Each lower row of 6.35 mm balls in a linear guide carriage needs a keeper for when the carriage is off its rail, at -15 to 80 °C. From the rail's middle plane and the bed, the row's centre is 16.5 mm out and 19.5 up, the carriage's groove ends 17.6 out and 22.7 up, its leg stands 16.2 out, and the rail's waist is 12 out down to 10.5 up, where it flares. End caps 100 mm apart have slots 1.7 wide, 3.5 high and 2.9 deep, centred 14.8 out and 12.3 up; under the leg at mid-length are a 10 mm round recess, centred 15.6 out with its roof 12 up and a 0.5 mm radius in its corner, and a 2 mm hole at 18.6 out, up to 14.5. The yearly need is 120,000.

Between waist and leg there are only 4.2 mm, so the keeper is an upright strip, 3.5 mm wide at its foot and 8.5 mm tall. I mould it in acetal, parted at its flat underside.

Its cradle has a radius of 3.35 mm, just clear of the balls. The lip leaves an opening of 5.7 mm to the groove's edge, less than a ball.

A thin strip like this would rock away from the row. Tongues 3.4 mm tall fit the end slots with 0.05 mm of play a side and hold it upright. At mid-length a half-round tab lies in the recess with a 1.9 mm peg in the hole, which halves the span that can bend. The strip is 99.2 mm long between the caps, since acetal outgrows the steel by about 0.6 mm at 80 °C.

The model, in build123d:

```python
"""Lower retainer. Tall tongues in the caps keep it upright; a tab and peg in the body hold its middle."""

from math import cos, radians, sin
from build123d import *

ROW_X, ROW_MID_Z, ROW_SPAN = 16.5, 24.25, 9.5
BODY_L = 100
ROOT_R = 0.5  # in the recess's corner, which the tab clears
LEG_X = 16.2
RECESS_D, RECESS_X, RECESS_Z = 10, 15.6, 12  # under each leg, for a lower retainer's tab
PEG_D = 2
PEG_X = 18.6
PEG_L = 2.2
DRAFT = 0.6
FIT, LEAD = 0.05, 0.3  # play a side and lead-in of all that lines up the ball paths
CRADLE_R, LIP_X, LIP_RISE, BACK_GAP = 3.35, 12.5, 0.4, 0.2
END_PLAY = 0.8  # acetal grows 0.6 more than the body at 80 C
TAB_L = 2.5
LOWER_Z, TONGUE_W, TONGUE_H, TONGUE_X = 10.6, 1.6, 3.4, 14.8
RETAINER_L = BODY_L - END_PLAY
TAB_END_L = RETAINER_L + 2 * TAB_L
BASE = (Align.CENTER, Align.CENTER, Align.MIN)


def row_point(side, level, distance=0, angle=0):
    """(x, z) at a distance from a loaded row's centre line, away from the rail's head."""
    return (side * (ROW_X + distance * cos(radians(angle))),
            ROW_MID_Z + level * (ROW_SPAN / 2 + distance * sin(radians(angle))))


lip_z, back = ROW_MID_Z - ROW_SPAN / 2 - LIP_RISE, LEG_X - BACK_GAP
with BuildPart() as retainer:
    with BuildSketch(Plane.XY.offset(LOWER_Z)):
        with Locations(((LIP_X + back) / 2, 0)):
            Rectangle(back - LIP_X, RETAINER_L)
    extrude(amount=lip_z - LOWER_Z, taper=DRAFT)
    with Locations(Plane.XZ), Locations(row_point(1, -1)):
        Hole(CRADLE_R)
    with Locations((TONGUE_X, 0, LOWER_Z)):
        Box(TONGUE_W, TAB_END_L, TONGUE_H, align=BASE)
    with BuildSketch(Plane.XY.offset(LOWER_Z) * Pos(X=RECESS_X)):
        Circle(RECESS_D / 2 - ROOT_R)
        split(bisect_by=Plane.YZ)
    extrude(amount=RECESS_Z - LOWER_Z)
    with Locations((PEG_X, 0, RECESS_Z)):
        Cylinder(PEG_D / 2 - FIT, PEG_L, align=BASE)
    chamfer(retainer.faces(Select.LAST).sort_by(Axis.Z)[-1].edges(), LEAD)

result = retainer.part
```
